- Landing leg of a toy space station of 103 g. It doesn't carry the toy, but catches it when it tips, so the lowered toe should hang 2 to 4 mm above the table.
- Datum: the pivot axis where it meets the leg's inner face; x towards the toe, y up.
- The table is at y = -20.8 mm, the hull's underside at y = 3.7 mm.
- Hanger beside the inner face: an eye with a 4 mm bore, 6.2 mm long, starting 0.1 mm away. Past the eye the barb is free.
- The hanger's body lies 1.2 to 5.2 mm from the inner face. Its flat underside is at y = -4.9 mm from x = -12.4 to -1, and can serve as a stop for the lowered leg.
- The leg is raised by hand and must hold its angle by itself.
- Reach: the toe should be about 30 mm from the pivot.
- It should look like a spacecraft's leg with a foot pod.
- Need: 200,000 a year.

The toe's height matters most here. With the leg lowered, its rounded tip ends 17.9 mm below the pivot, which leaves 2.9 mm above the table.

A stop keeps the toe from sinking lower. A small block reaches 3.8 mm sideways from the inner face and comes up under the hanger at y = -4.9. Upwards, the leg swings until it meets the hull.

That is also the way the table pushes the toe when the toy tips, so the stop doesn't help there. At first only the pin's friction does. Each prong presses with about 3 x 2200 x 0.55 x 0.1 / 5.8³ = 1.9 N (ABS of 2200 MPa, a section of 0.55 mm⁴, the pad 5.8 mm from the root). With a friction of 0.3 at a radius of 2 mm, two prongs give 2.3 N·mm, or about 0.1 N at the toe, 24 mm out. The toy weighs 1 N, so the leg slows a light tip, but folds up under a harder one.

It folds only until the pod's rear corner, at x = -12 and y = -14.8, meets the table as well. Toe and pod then stand on both sides of the pivot, and the leg can't turn further. The line under them falls 3.1 mm in 36 mm towards the toe, so it passes 14.8 + 12 x 3.1 / 36 = 15.8 mm below the pivot. The pivot thus sinks 20.8 - 15.8 = 5 mm before the toy is caught. The toy may stay leaning there until it is set upright by hand.

The pivot is a split pin moulded onto the leg, so no loose pin can be lost. Two pads spring the prongs in by 0.1 mm each and hold the angle, and barbs keep the pin in the eye. It stands out sideways from the inner face, and its barbs need slides in the mould. I accept that cost for one piece fewer.

The leg itself is an ABS shell, 4.4 mm deep and open towards the hanger, with side walls of 1.2 mm. The foot pod is a deeper hollow, 8.4 mm. Two windows in the leg and a chamfered edge round the pod give it the look.

Round the pivot, the pin and the stop take up the inner face, so there the leg is cored from the outer face instead. Left solid, this shoulder would be 4.4 mm thick, beside walls of 1.2 to 1.4 mm. It would show sink marks on the outer face, and cool slowly. The core is 3 mm deep, with walls of at least 1.2 mm round it, and leaves 1.4 mm under the pin and the stop. A rib of 1 mm crosses it behind both prongs. On the bare floor their roots would give, and the pads would press less.

CAD program (FreeCAD, mm):

```python
"""Right leg."""

import math
import FreeCAD as App
import Part
from FreeCAD import Vector

WALL, THIN_WALL, RIB_T = 1.4, 1.2, 1
DRAFT = 1
CORE_DRAFT = 0.6  # bosses, ribs and slots
SEAM = 0.1  # gap between neighbouring shells
LEAD_IN = 0.3
PIN_D, PIN_PLAY, SPLIT, EYE_L = 4, 0.06, 1.2, 6.2  # split pins of wings, hangers and legs, and the length of their eyes
GRIP, GRIP_L = 0.1, 0.9  # the eye springs each prong in by so much, at a pad near its end
BARB, BARB_W, BARB_L, BARB_LAND = 0.25, 1.6, 1.2, 0.3  # on the way in a prong is strained by under 2 %
LEG_T, POD_T, POD_CHAMFER, LEG_BOSS_R = 4.4, 8.4, 1, 2.9
LEG = [(-2.6, -0.6), (-6.6, -4.6), (-9, -6.6), (0.4, -13.6), (4.4, -11.6), (10.4, -11.4), (24.2, -18.1, THIN_WALL), (30.6, -11.8, THIN_WALL), (10.4, -1), (7.2, -5), (2.6, -1.8), (2.6, 0)]
POD = [(-17.6, -7.2), (-11.4, -3), (3, -12.4), (1.6, -14.6), (-12, -14.8)]
LEG_WINDOWS = [((11.2, -5.2), (3, 3.4)), ((24.4, -13.2), (2.2, 3.6))]  # middle and size
POD_TABS, POD_TAB_L = [((-7, -11), (1.1, 4), 0), ((1.7, -13.1), (1.1, 2), -32)], 2.4  # middle, size and angle
LEG_SLANT, LEG_RIB_AT, POD_RIB_AT, LEG_RIB_L, LEG_SHOULDER_X = -30, (14, -7.4), (-7, -11), 14, 5
LEG_REST_X, LEG_REST_T, LEG_REST_L = (-6.2, -2.6), 2.4, 3.8  # end stop under the hanger
LEG_CORE = [(-6.2, -6.1), (3.8, -6.1), (3.8, -4.3), (1.3, -2.5), (1.3, 0), (0, 0.1)]  # hollows the shoulder from the outer face
HANGER_ARM = (-4.9, -1.4)
PIN_L = EYE_L + 2 * SEAM


def directions(corners, i):
    """The directions of the sides before and after a corner."""
    before = (corners[i] - corners[i - 1]).normalize()
    after = (corners[(i + 1) % len(corners)] - corners[i]).normalize()
    return before, after


def outline(points, z=0):
    """A polygon; a third number rounds that corner."""
    corners = [Vector(p[0], p[1], z) for p in points]
    stops = []
    for i, p in enumerate(points):
        if len(p) == 3:
            u, v = directions(corners, i)
            half = u.getAngle(v) / 2
            reach = p[2] * math.tan(half)
            middle = corners[i] + (v - u).normalize() * (p[2] / math.cos(half) - p[2])
            stops.append([corners[i] - u * reach, middle, corners[i] + v * reach])
        else:
            stops.append([corners[i]])
    edges = []
    for i, stop in enumerate(stops):
        edges.append(Part.LineSegment(stops[i - 1][-1], stop[0]).toShape())
        if len(stop) == 3:
            edges.append(Part.Arc(*stop).toShape())
    return Part.Wire(edges)


def field(xs, ys):
    """A rectangle between two values of x and two of y."""
    return [(xs[0], ys[0]), (xs[1], ys[0]), (xs[1], ys[1]), (xs[0], ys[1])]


def patch(at, size, angle=0):
    """A rectangle about a point."""
    c, s = math.cos(math.radians(angle)), math.sin(math.radians(angle))
    w, h = size[0] / 2, size[1] / 2
    return [(at[0] + x * c - y * s, at[1] + x * s + y * c) for x, y in field((-w, w), (-h, h))]


def inset(points, by):
    """The corners of the outline moved inwards; a rounded corner keeps its centre."""
    corners = [Vector(p[0], p[1], 0) for p in points]
    area = sum(corners[i - 1].x * c.y - c.x * corners[i - 1].y for i, c in enumerate(corners))
    side = math.copysign(1, area)
    moved = []
    for i, p in enumerate(points):
        u, v = directions(corners, i)
        m, n = Vector(-u.y, u.x, 0) * side, Vector(-v.y, v.x, 0) * side
        corner = corners[i] + (m + n) * (by / (1 + m.dot(n)))
        moved.append((corner.x, corner.y) + tuple(r - by for r in p[2:]))
    return moved


def drafted(points, z0, z1, angle=DRAFT):
    """The outline at z0, drawn to z1 and narrowing by the draft angle."""
    by = abs(z1 - z0) * math.tan(math.radians(angle))
    return Part.makeLoft([outline(points, z0), outline(inset(points, by), z1)], True, True)


def drafted_disc(radius, z0, z1):
    """A round boss about the z axis, with its seam on the y axis."""
    height = abs(z1 - z0)
    far = radius - height * math.tan(math.radians(DRAFT))
    cone = Part.makeCone(radius, far, height, Vector(0, 0, z0), Vector(0, 0, z1 - z0))
    return cone.rotated(Vector(0, 0, 0), Vector(0, 0, 1), -90)


def straight(points, z0, z1):
    return Part.Face(outline(points, z0)).extrude(Vector(0, 0, z1 - z0))


def turned(profile):
    """A body of revolution about the z axis, from (radius, z) corners."""
    corners = [Vector(r, 0, z) for r, z in profile]
    face = Part.Face(Part.makePolygon(corners + corners[:1]))
    return face.revolve(Vector(0, 0, 0), Vector(0, 0, 1), 360)


def split_pin(root, catch, eye=PIN_D, split=SPLIT):
    """A pin for an eye of this diameter. Its shank is the journal; each prong has a friction pad before catch and a barb beyond it.
    The prongs are drawn as moulded, and stand at +y and -y."""
    r, way = eye / 2, math.copysign(1, catch - root)
    shank, pad, land, tip = r - PIN_PLAY / 2, catch - way * GRIP_L, catch + way * BARB_LAND, catch + way * BARB_L
    foot = split / 2 - abs(tip - root) * math.tan(math.radians(CORE_DRAFT))
    barbs = turned([(0, pad - way * GRIP_L), (shank - SEAM, pad - way * GRIP_L), (r + GRIP, pad), (r + GRIP, catch), (r + BARB, catch), (r + BARB, land), (r - LEAD_IN, tip), (0, tip)])
    barbs = barbs.common(straight(patch((0, 0), (BARB_W, 2 * eye)), root, tip))
    pin = turned([(0, root), (shank, root), (shank, land), (r - LEAD_IN, tip), (0, tip)])
    # the slot's outline lies in y and z and is drawn along x
    slot = outline([(-split / 2, tip), (-foot, root, LEAD_IN), (foot, root, LEAD_IN), (split / 2, tip)], -eye)
    slot = Part.Face(slot.rotated(Vector(0, 0, 0), Vector(1, 1, 1), 120)).extrude(Vector(2 * eye, 0, 0))
    return pin.fuse(barbs).cut(slot).removeSplitter()


def leg_skin():
    """The left leg with its foot pod, before it is hollowed."""
    leg = drafted(LEG, 0, LEG_T).fuse(drafted_disc(LEG_BOSS_R, 0, LEG_T))
    pod = drafted(POD, 0, POD_T)
    pod = pod.makeChamfer(POD_CHAMFER, [e for e in pod.Edges if e.CenterOfMass.z > POD_T - 0.01])
    return leg.fuse(pod).removeSplitter()


hand = "right"

hollow = drafted(inset([corner[:2] for corner in LEG], THIN_WALL), 0, LEG_T - WALL)
for kept in (
    field((POD[0][0], LEG_SHOULDER_X), (HANGER_ARM[0] - LEG_REST_T, LEG_BOSS_R)),
    patch(LEG_RIB_AT, (RIB_T, LEG_RIB_L), LEG_SLANT),
    inset(POD, -SEAM),
):
    hollow = hollow.cut(drafted(kept, 0, LEG_T - WALL, -DRAFT))

core = drafted(LEG_CORE, LEG_T, WALL).fuse(drafted_disc(LEG_BOSS_R - THIN_WALL - SEAM, LEG_T, WALL))
core = core.cut(drafted(patch((0, 0), (RIB_T, LEG_RIB_L)), LEG_T, WALL, -DRAFT))  # a rib behind both prongs keeps their roots stiff

pod_hollow = drafted(inset(POD, THIN_WALL + SEAM), 0, POD_T - WALL)
pod_hollow = pod_hollow.cut(drafted(patch(POD_RIB_AT, (THIN_WALL + SEAM, LEG_RIB_L)), POD_T, 0, CORE_DRAFT))

part = leg_skin()
for pocket in (hollow, core, pod_hollow):
    part = part.cut(pocket)
for at, size in LEG_WINDOWS:
    part = part.cut(straight(patch(at, size, LEG_SLANT), LEG_T, LEG_T - WALL - SEAM))
part = part.fuse(split_pin(0, -PIN_L))
part = part.fuse(drafted(field(LEG_REST_X, (HANGER_ARM[0] - LEG_REST_T, HANGER_ARM[0])), 0, -LEG_REST_L, CORE_DRAFT))
for tab in POD_TABS:
    part = part.fuse(straight(patch(*tab), 0, -POD_TAB_L))
part = part.removeSplitter()
if hand == "right":
    part = part.mirror(Vector(0, 0, 0), Vector(0, 0, 1))

result = part
Part.show(result)
```
